A hydraulic cylinder hangs by its end eyes on 31.65 mm pins between the two plates of a clamp jaw. On each side of an eye, a gap must be filled so the cylinder stays in the middle. From the middle of the eye, a loose 4.8 mm spring clip ends at 55.8 mm and the jaw plate begins at 104 mm. The clip and the jaw must both stay free to turn. The arm can stop at any angle, so the piece carries some of the 10 kg cylinder's weight endways. A plate of the jaw runs past 39.7 mm from the pin's axis. With the jaws open, the edge of the arm's plate comes within 26.9 mm of that axis, at 88.9 to 98.4 mm from the middle of the eye. Four go into each machine, 600 a year.

Only a light end load acts here, so length and free turning matter most. The piece is a plain sleeve of S355, faced and bored from a sawn length of tube.

It is 47.2 mm long in a gap of 48.2 mm. The remaining 1 mm lets clip and jaw turn, and takes up the welded jaw's error. The 32.2 mm bore slides over the pin with 0.55 mm to spare, which leaves room for paint.

The outside is 50.8 mm, a stock size. That gives a wall of 9.3 mm and a broad face for the clip to turn against, and stays 14 mm clear of the jaw's plate. The arm's plate is much nearer, only 1.5 mm away with the jaws open, so the outside must not grow to the next stock size. Both ends are alike, with 0.5 mm chamfers inside and out, so it cannot go in the wrong way round.

The part in CadQuery (millimetres):

```python
"""Cylinder spacer. z = 0 is its end by the clip, SPACER_Z from the middle of the eye."""

import cadquery as cq

LUG_T = 4.76
EDGE_BREAK = 0.5
ARM_OUT = 98.43
JAW_PLAY = 0.8  # at each bush, spacer and ring
JAW_IN = ARM_OUT + LUG_T + JAW_PLAY
EYE_D = 50.8
EYE_H = 101.6
CLIP_Z = EYE_H / 2 + 0.2
SPACER_BORE = 32.2
SPACER_Z = CLIP_Z + LUG_T + 0.2
SPACER_L = JAW_IN - JAW_PLAY - SPACER_Z

result = (
    cq.Workplane("XY")
    .circle(EYE_D / 2)
    .circle(SPACER_BORE / 2)
    .extrude(SPACER_L)
    .edges("%CIRCLE")
    .chamfer(EDGE_BREAK)
)
```
